In the gearbox of a rebar bender, this upright shaft takes torque from one wheel and hands it to the next at 99 rpm, in both directions. It carries 310 N m in the heaviest bend and 540 N m in a stall.

Heights are from the underside of the lower bearing, in mm. Both bearings are 35×80×21, at 0 to 21 and 210 to 231. A spacer fills 21 to 30. The driving wheel's hub fills 30 to 70; it has a 38.00 bore and a keyway for a 10×8×32 key.

The driven wheel has 71 teeth of module 3, 20 degrees, shifted in by 0.3 modules. It is 40 wide, centred at 99, on an axis 135 away; the ratio is 71 to 19. Another wheel, 337 across, turns between 138 and 198 on an axis 199.4 away.

Lower parts run in oil. 600 a year.

The ratio asks for a pinion of 19 teeth, which is only 51.3 mm across at its roots. A separate pinion on a 38 mm seat would have (51.3 − 38) / 2 − 3.3 = 3.4 mm of steel over its keyway, so the teeth are cut on the shaft itself.

They carry 310 / 0.0285 = 10.9 kN. The shaft is therefore turned from quenched and tempered 42CrMo4 bar, then hobbed, and the teeth are hardened. The pinion is 46 mm wide, 3 mm more than its wheel on each side. Its teeth are shifted out by 0.3 modules, which matches the wheel and thickens their roots.

The necks on both sides are 46 mm thick. That is less than the tooth roots, so the hob runs out freely, and the large wheel passes with 8 mm to spare.

The driving wheel's seat is ground to 38.05 mm, so a shrink fit helps the key. Torsion there, counting only the 33 mm beside the keyway, is 540,000 / (π / 16 × 33³) = 77 MPa in a stall.

The model, in CadQuery:

```python
"""Middle shaft."""

from math import atan2, cos, degrees, hypot, pi, radians, sin, sqrt, tan
import cadquery as cq


def polar(radius, angle):
    """The point at a radius and angle from the origin."""
    return radius * cos(radians(angle)), radius * sin(radians(angle))


DRILL_POINT = 140
CENTRE_D = 8.5
CENTRE_PILOT = 4
CENTRE_DEPTH = 7.5
RELIEF_R, RELIEF_DEPTH, RELIEF_FLOOR, RELIEF_RAMP = 0.8, 0.3, 1.4, 15  # grinding relief DIN 509 E
BEARINGS = {"6206": (30, 62, 16, 40.2), "6307": (35, 80, 21, 49.4), "6308": (40, 90, 23, 56), "6214": (70, 125, 24, 87),
            "NJ308": (40, 90, 23, 57.5), "NJ215": (75, 130, 25, 94)}  # ISO 15: bore, outside, width; the inner ring's outside
KEYS = {25: (8, 7, 4, 3.3, 40), 28: (8, 7, 4, 3.3, 50), 38: (10, 8, 5, 3.3, 32), 48: (14, 9, 5.5, 3.8, 45),
        70: (20, 12, 7.5, 4.9, 100), 80: (22, 14, 9, 5.4, 63)}  # DIN 6885 by shaft: width, height, depth in shaft and hub, length
KEY_ROOT = 0.5  # radius in a keyway's corners, and chamfer of its key
FAST = dict(module=2.5, pinion=17, wheel=70, face=30, web=12, hub_d=68, hub_l=40, bore=38, keys=1, z=455)
MIDDLE = dict(module=3, pinion=19, wheel=71, face=40, web=14, hub_d=84, hub_l=50, bore=48, keys=1, z=504)
PRESSURE_ANGLE, SHIFT, BACKLASH, ROOT_RADIUS = 20, 0.3, 0.04, 0.3  # the last three in modules; pinions shift out, wheels in
PINION_EXTRA = 6  # a pinion is wider than its wheel
MIDDLE_PRESS = 0.05
JOURNAL_FIT = 0.01
LEAD_IN = 1
PRESS_LEAD = (0.6, 2)
MIDDLE_BEARING = "6307"


def hub_span(stage):
    return stage["z"] - stage["hub_l"] / 2, stage["z"] + stage["hub_l"] / 2


def pinion_span(stage):
    return stage["z"] - (stage["face"] + PINION_EXTRA) / 2, stage["z"] + (stage["face"] + PINION_EXTRA) / 2


def tip_d(stage):
    return stage["module"] * (stage["pinion"] + 2 + 2 * SHIFT)


def pinion_steps(neck_d, stage):
    """The steps of a shaft for a pinion and for the neck under it, over which the hob runs out."""
    return [(d, top, TURNED) for d, top in zip((neck_d, tip_d(stage)), pinion_span(stage))]


def journal(bearing, top):
    return BEARINGS[bearing][0] + JOURNAL_FIT, top, GROUND


JOINT_Z = 615
SEAT_Z = 426
MIDDLE_FOOT = SEAT_Z - BEARINGS[MIDDLE_BEARING][2]
GROUND, TURNED = True, False
MIDDLE_STEPS = [journal(MIDDLE_BEARING, hub_span(FAST)[0] + 1), (FAST["bore"] + MIDDLE_PRESS, hub_span(FAST)[1], GROUND), *pinion_steps(46, MIDDLE),
                (46, JOINT_Z, TURNED), journal(MIDDLE_BEARING, JOINT_Z + BEARINGS[MIDDLE_BEARING][2])]
SIDES = (-1, 1)


def centre_hole():
    """A centre hole under z = 0 that ends in the drill's point."""
    pilot_r = CENTRE_PILOT / 2
    return (
        cq.Workplane("XZ")
        .polyline([
            (0, 0),
            (CENTRE_D / 2, 0),
            (pilot_r, (CENTRE_PILOT - CENTRE_D) / 2 / tan(radians(30))),
            (pilot_r, -CENTRE_DEPTH),
            (0, -CENTRE_DEPTH - pilot_r / tan(radians(DRILL_POINT / 2))),
        ])
        .close()
        .revolve(360, (0, 0, 0), (0, 1, 0))
    )


def tooth_gaps(module, teeth, shift, z=0):
    """The gaps between involute teeth, with the root that the hob leaves; one tooth lies on +X."""
    alpha, pitch_r, rho = radians(PRESSURE_ANGLE), module * teeth / 2, ROOT_RADIUS * module
    clear_r, root_depth = pitch_r + (1.1 + shift) * module, (1.25 - shift) * module

    def hob_half_width(depth):
        return (pi / 4 + BACKLASH / 2) * module - (depth + shift * module) * tan(alpha)

    def cut_by(across, depth, normal):
        """Radius, and angle from the gap's middle, of the point that this point of the hob cuts."""
        reach = depth / tan(normal)
        return hypot(reach, pitch_r - depth), degrees(atan2(reach, pitch_r - depth) - (reach - across) / pitch_r)

    flank_depth = root_depth - rho * (1 - sin(alpha))
    clear_depth = (pitch_r * sin(alpha) - sqrt(clear_r**2 - (pitch_r * cos(alpha)) ** 2)) * sin(alpha)
    land = hob_half_width(flank_depth) - rho * cos(alpha)
    root = [cut_by(land + rho * cos(n), root_depth - rho * (1 - sin(n)), n) for n in map(radians, (90, 45, PRESSURE_ANGLE))]
    flank = [cut_by(hob_half_width(d), d, alpha) for d in (flank_depth + (clear_depth - flank_depth) * k / 4 for k in range(5))]

    root_right, root_left = ([polar(r, side * a) for r, a in root] for side in SIDES)
    flank_right, flank_left = ([polar(r, side * a) for r, a in flank] for side in SIDES)
    gap = (
        cq.Workplane("XY")
        .moveTo(*root_right[0])
        .threePointArc((root[0][0], 0), root_left[0])
        .threePointArc(root_left[1], root_left[2])
        .spline(flank_left[1:], includeCurrent=True)
        .threePointArc((flank[-1][0], 0), flank_right[-1])
        .spline(flank_right[-2::-1], includeCurrent=True)
        .threePointArc(root_right[1], root_right[0])
        .close()
        .val()
    )
    return (
        cq.Workplane("XY", origin=(0, 0, z))
        .polarArray(0, 180 / teeth, 360, teeth)
        .eachpoint(lambda loc: gap.moved(loc), True)
    )


def key_seat(d, z):
    """A DIN 6885 seat in a shaft along Z, centred at z."""
    width, height, depth, _, length = KEYS[d]
    floor = cq.Plane(origin=(d / 2 - depth, 0, z), xDir=(0, 0, 1), normal=(1, 0, 0))
    return cq.Workplane(floor).slot2D(length, width).extrude(height).faces("<X").edges().fillet(KEY_ROOT)


def turned_shaft(foot, steps):
    """A stepped shaft with round roots. Each ground seat starts with a taper and ends in a relief."""
    radii, heights = [0, *(d / 2 for d, _, _ in steps), 0], [0, *(top - foot for _, top, _ in steps)]
    points, inner_corners = [(0, 0)], []
    for k, (d, _, ground) in enumerate(steps):
        r = d / 2
        for z, way, other in ((heights[k], 1, radii[k]), (heights[k + 1], -1, radii[k + 2])):
            if r > other:
                rise, run = PRESS_LEAD if ground else (LEAD_IN, LEAD_IN)
                end = [(r - rise, z), (r, z + way * run)]
            else:
                if ground:
                    ramp = RELIEF_FLOOR + RELIEF_DEPTH / tan(radians(RELIEF_RAMP))
                    end = [(r - RELIEF_DEPTH, z), (r - RELIEF_DEPTH, z + way * RELIEF_FLOOR), (r, z + way * ramp)]
                else:
                    end = [(r, z)]
                inner_corners.append(end[0])
            points += end[::way]
    points.append((0, heights[-1]))

    outline = cq.Wire.makePolygon([cq.Vector(r, 0, z) for r, z in points], close=True)
    corners = [min(outline.Vertices(), key=lambda v: hypot(v.X - r, v.Z - z)) for r, z in inner_corners]
    section = outline.fillet2D(RELIEF_R, corners)
    return cq.Workplane("XZ").newObject([section]).toPending().revolve(360, (0, 0, 0), (0, 1, 0))


foot = MIDDLE_FOOT
steps = MIDDLE_STEPS
stage = MIDDLE
seat_d = FAST["bore"]
seat_z = FAST["z"]

low, high = pinion_span(stage)
shaft = (
    turned_shaft(foot, steps)
    .cut(centre_hole().rotate((0, 0, 0), (1, 0, 0), 180))
    .cut(centre_hole().translate((0, 0, steps[-1][1] - foot)))
)
for side in SIDES:
    gaps = tooth_gaps(stage["module"], stage["pinion"], SHIFT, stage["z"] - foot)
    shaft = shaft.cut(gaps.extrude(side * ((high - low) / 2 + RELIEF_R)))

result = shaft.cut(key_seat(seat_d, seat_z - foot))
```
